Needed: the driven pulley that turns the hollow input shaft of a robot's forearm joint.

- Shaft: 35 mm, with cables through its middle, so nothing may go into or through it. Its plain end is 22 mm long, from a bearing's seat to the shaft's end, which is the datum. A low key, 5 mm wide and 12 long, stands 1.1 mm above the shaft, from 1 to 13 mm behind the end.
- Belt: HTD 5M, 330 mm long and 9 wide. It runs from 2.5 to 11.5 mm behind the shaft's end. The motor's pulley has 20 teeth and a flange on the motor's side only, from 11.8 to 14 mm behind that end. The reduction must be 1.6.
- Load: 2.5 N m at peak, up to 3,200 rpm.
- A fixed guide stands 2 mm beyond the shaft's end, and its arm passes 33 mm from the axis.
- Dry room. 800 a year.

A reduction of 1.6 on 20 teeth makes 32 teeth, 49.8 mm across. At 2.5 N m the belt pulls only 98 N, so aluminium 6061 is strong enough and adds little inertia. The blank is turned, its grooves are milled to the belt's profile, and the keyway is broached.

The width is 14 mm for a 9 mm belt. One flange, 2.2 mm thick and 55.8 mm across, stands at the shaft's end. The motor pulley guards the other edge, so a second flange isn't needed, and the rim stays 5 mm inside the guide's arm.

The large bore leaves a thin rim: 5.2 mm under the grooves, and 3.9 over the keyway. So the M4 set screw sits in the floor of a groove and bears on the key, not on the hollow shaft. A screw 4 mm long ends just below the groove's floor, clear of the belt.

The model, in build123d:

```python
"""J4 pulley."""

import math
from dataclasses import dataclass
from build123d import *

STOCK = 2  # machining stock on castings
LEAD = 0.5  # lead-in chamfer
PITCH = {3: 0.5, 4: 0.7, 5: 0.8, 6: 1, 8: 1.25, 10: 1.5, 12: 1.75, 16: 1.5}
SUBTRACT = Mode.SUBTRACT
CENTRE = (0, 0)


def spot(side, place, level):
    point = list(place)
    point.insert("XYZ".index(side[1]), level)
    return Vector(*point)


def sign(side):
    return 1 if side[0] == "+" else -1


def facing(side, place=CENTRE, level=0):
    """A frame on that spot whose z points to that side."""
    return Location(Plane(spot(side, place, level), x_dir=spot(side, (1, 0), 0), z_dir=spot(side, CENTRE, sign(side))))


def polar(radius, angle, centre=CENTRE):
    return (centre[0] + radius * math.cos(math.radians(angle)), centre[1] + radius * math.sin(math.radians(angle)))


def corners(half_u, half_v, centre=CENTRE):
    return [(centre[0] + a * half_u, centre[1] + b * half_v) for a, b in ((-1, -1), (1, -1), (1, 1), (-1, 1))]


def rounded_box(u0, v0, u1, v1, radius):
    return [(u, v, radius) for u, v in corners((u1 - u0) / 2 - radius, (v1 - v0) / 2 - radius, ((u0 + u1) / 2, (v0 + v1) / 2))]


def band(circles, inset=0):
    """An outline is a band drawn anticlockwise round circles (u, v, radius); a negative radius is a hollow.
    Gives its arcs, set in by inset, as (centre, radius, first angle, sweep). Straight lines join them."""
    normals = []
    for (u0, v0, r0), (u1, v1, r1) in zip(circles, circles[1:] + circles[:1]):
        normals.append(math.degrees(math.atan2(v1 - v0, u1 - u0) - math.acos((r0 - r1) / math.hypot(u1 - u0, v1 - v0))))
    arcs = []
    for (u, v, r), before, after in zip(circles, normals[-1:] + normals[:-1], normals):
        sweep = (after - before) % 360 if r > 0 else -((before - after) % 360)
        radius, centre = r - inset, (u, v)
        if r > 0 and radius < 1:
            centre, radius = polar((radius - 1) / math.cos(math.radians(sweep / 2)), before + sweep / 2, centre), 1
        arcs.append((centre, radius, before, sweep))
    return arcs


def outline(side, level, circles, inset=0):
    arcs = [[spot(side, polar(r, first + sweep * k / 2, centre), level) for k in range(3)] for centre, r, first, sweep in band(circles, inset)]
    return Wire([edge for arc, after in zip(arcs, arcs[1:] + arcs[:1]) for edge in (Edge.make_three_point_arc(*arc), Edge.make_line(arc[2], after[0]))])


def prism(side, circles, start, end, inset=0):
    return Solid.extrude(Face(outline(side, start, circles, inset)), spot(side, CENTRE, end - start))


def turned(profile, side="+Z", place=CENTRE):
    """A body of revolution from (radius, level) corners."""
    wire = Wire.make_polygon([spot(side, (place[0] + r, place[1]), level) for r, level in profile])
    return Solid.revolve(Face(wire), 360, Axis(spot(side, place, 0), spot(side, CENTRE, 1)))


def block(x0, y0, z0, x1, y1, z1):
    return Solid.make_box(x1 - x0, y1 - y0, z1 - z0, Plane((x0, y0, z0)))


def stepped(outside, inside=()):
    """A turned profile with lead-in chamfers. outside and inside are (diameter, from, to) steps along z."""
    def run(steps, way):
        points = [p for d, a, b in steps for p in ((d / 2, a), (d / 2, b))]
        out = []
        for k, (r, z) in enumerate(points):
            other = points[k + 1 if k % 2 else k - 1][0] if 0 < k < len(points) - 1 else r - way * 9
            lead = min(LEAD, 0.4 * abs(other - r))
            edge = [(r - way * lead, z), (r, z + (-lead if k % 2 else lead))]
            out += edge[::-1 if k % 2 else 1] if (r - other) * way > 0 else [(r, z)]
        return out
    return run(outside, 1) + (run(inside, -1)[::-1] if inside else [(0, outside[-1][2]), (0, outside[0][1])])


@dataclass(frozen=True)
class Skim:
    """A face, milled flat over a box of (u0, v0, u1, v1)."""
    name: str
    side: str
    level: float
    box: tuple
    stock: float = STOCK + 1

    def solids(self):
        u0, v0, u1, v1 = self.box
        return [prism(self.side, rounded_box(u0 - 9, v0 - 9, u1 + 9, v1 + 9, 1), self.level, self.level + sign(self.side) * 30)]


@dataclass(frozen=True)
class Pocket:
    """An outline sunk from top to floor; width, if given, is how far in from it there is metal."""
    name: str
    side: str
    circles: list
    top: float
    floor: float
    width: float = 0

    def solids(self):
        return [prism(self.side, self.circles, self.floor, self.top + sign(self.side) * 3)]


@dataclass(frozen=True)
class Bore:
    """A round seat from top to floor, with a lead-in; cored is the diameter that is open before it."""
    name: str
    side: str
    place: tuple
    d: float
    top: float
    floor: float
    cored: float = 0
    lead: float = LEAD

    def solids(self):
        way, r = sign(self.side), self.d / 2
        mouth = [(r, self.top - way * self.lead), (r + self.lead, self.top)] if self.lead else [(r, self.top)]
        return [turned([(0, self.floor), (r, self.floor), *mouth, (0, self.top)], self.side, self.place)]


@dataclass(frozen=True)
class Spigot:
    """A round outside, from top down to floor, with a lead-in."""
    name: str
    side: str
    place: tuple
    d: float
    top: float
    floor: float
    width: float = 16

    def solids(self):
        way, r = sign(self.side), self.d / 2
        return [turned([(r, self.floor), (r + self.width, self.floor), (r + self.width, self.top), (r - LEAD, self.top), (r, self.top - way * LEAD)], self.side, self.place)]


@dataclass(frozen=True)
class Holes:
    """Holes that start at level: "drill", "ream" or "tap" (d is then the thread). sink is a counterbore (diameter, height) above level."""
    name: str
    side: str
    places: list
    level: float
    kind: str
    d: float
    depth: float
    sink: tuple = ()
    runout: float = 1  # drilled beyond the reach of a reamer or a tap
    swing: float = 0  # degrees that a jig's holes are turned about the piece's y axis

    @property
    def drill(self):
        return {"tap": round((self.d - PITCH.get(self.d, 0)) / 0.05) * 0.05, "ream": self.d - 0.2, "drill": self.d}[self.kind]

    @property
    def drilled(self):
        return self.depth + {"tap": max(2.5 * PITCH.get(self.d, 0), self.runout), "ream": self.runout, "drill": 0}[self.kind]

    def solid(self):
        r, core = self.d / 2, self.drill / 2
        mouth = [(0, self.sink[1]), (self.sink[0] / 2, self.sink[1]), (self.sink[0] / 2, 0)] if self.sink else [(0, 0)]
        if not self.depth:
            return turned([*mouth, (0, 0)])
        step = [(core, -level) for level in sorted({self.depth, self.drilled}) if core < r]
        return turned([*mouth, (r, 0), (r, -self.depth), *step, (0, -self.drilled - core * math.tan(math.radians(20)))])

    def frames(self, lift=0):
        return [Rot(0, self.swing, 0) * facing(self.side, place, self.level + sign(self.side) * lift) for place in self.places]

    def solids(self):
        hole = self.solid()
        return [frame * hole for frame in self.frames()]

    def threads(self):
        return [{"male": False, "d": self.d, "pitch": PITCH[self.d], "from": list(f.position), "to": list((f * Pos(0, 0, -self.depth)).position)} for f in self.frames()]


def machine(cuts):
    """Takes the features from the piece that is being built: faces, then seats, then holes."""
    for kinds in ((Skim, Pocket, Spigot), Bore, Holes):
        if tools := [solid for cut in cuts if isinstance(cut, kinds) for solid in cut.solids()]:
            add(tools, mode=SUBTRACT)


BELT_PITCH = 5
SMALL_PULLEYS = (20, 32)


@dataclass(frozen=True)
class Round:
    """A turned piece: (diameter, from, to) steps outside and inside, and what is milled or drilled afterwards."""
    outside: list
    inside: list = ()
    cuts: list = ()

    def profile(self):
        return stepped(self.outside, self.inside)


def round_piece(shape):
    with BuildPart() as piece:
        with BuildSketch(Plane.XZ):
            Polygon(*shape.profile(), align=None)
        revolve(axis=Axis.Z)
        machine(shape.cuts)
    return piece.part


LOW_KEY = (5, 1.9, 1.1, 1.3)
KEYS = {14: (5, 3, 2, 2.3), 19: (6, 3, 2.5, 2.8), 22: (6, 3, 2.5, 2.8), 35: LOW_KEY}


def keyway(bore, start, end, size=None):
    width, *_, depth = size or KEYS[bore]
    return block(0, -width / 2, start, bore / 2 + depth, width / 2, end)


def set_screw_hole(level, outer, inner):
    return Holes("Set screw", "+X", [(0, level)], outer, "tap", 4, outer - inner + 1.5)


PULLEY_FLANGE = 2.2
GROOVE_R, GROOVE_TIP_R, GROOVE_DEPTH = 1.6, 0.48, 2.16  # HTD 5M


def pulley_radius(teeth):
    return round((teeth * BELT_PITCH / math.pi - 1.14) / 2, 2)


@dataclass(frozen=True)
class Pulley:
    """An HTD 5M pulley with one flange, at z = 0. The two of a belt have theirs on opposite sides."""
    teeth: int
    bore: int
    width: float
    lightening: tuple = ()  # round holes, as (places, diameter)

    @property
    def seat(self):
        """The set screw bears on the key, and lies below the floor of a groove."""
        return self.bore / 2 + KEYS[self.bore][2]

    @property
    def screw_level(self):
        return self.width / 2

    def blank(self):
        r = pulley_radius(self.teeth)
        holes = [Holes("Lightening holes", "+Z", places, self.width, "drill", d, self.width + 1) for places, d in self.lightening]
        return Round([(2 * r + 6, 0, PULLEY_FLANGE), (2 * r, PULLEY_FLANGE, self.width)], [(self.bore, 0, self.width)], [set_screw_hole(self.screw_level, r + 0.1, self.seat + 0.3), *holes])

    def groove(self):
        """The groove on +x, as three arcs of (start, end, centre) that run clockwise round the pulley: tip, floor, tip."""
        r = pulley_radius(self.teeth)
        floor, tips, apart = r - GROOVE_DEPTH + GROOVE_R, r - GROOVE_TIP_R, GROOVE_R + GROOVE_TIP_R
        angle = math.degrees(math.acos((floor ** 2 + tips ** 2 - apart ** 2) / (2 * floor * tips)))
        x, y = polar(tips, angle)
        flank = (floor + (x - floor) * GROOVE_R / apart, y * GROOVE_R / apart)
        other = (flank[0], -flank[1])
        return [(polar(r, angle), flank, (x, y)), (flank, other, (floor, 0)), (other, polar(r, -angle), (x, -y))]


J4_PULLEY = Pulley(SMALL_PULLEYS[1], 35, 14)
pulley = J4_PULLEY

r = pulley_radius(pulley.teeth)
(start, flank, _), (_, other, _), (_, end, _) = pulley.groove()
with BuildSketch() as groove:
    with BuildLine():
        RadiusArc(start, flank, GROOVE_TIP_R)
        ThreePointArc(flank, (r - GROOVE_DEPTH, 0), other)
        RadiusArc(other, end, GROOVE_TIP_R)
        Polyline(end, (r + 1, end[1]), (r + 1, start[1]), start)
    make_face()
with BuildPart() as piece:
    add(round_piece(pulley.blank()))
    with BuildSketch(Plane.XY.offset(PULLEY_FLANGE)):
        with PolarLocations(0, pulley.teeth):
            add(groove.sketch)
    extrude(amount=pulley.width, dir=(0, 0, 1), mode=SUBTRACT)
    add(keyway(pulley.bore, -1, pulley.width + 1), mode=SUBTRACT)

result = piece.part
```
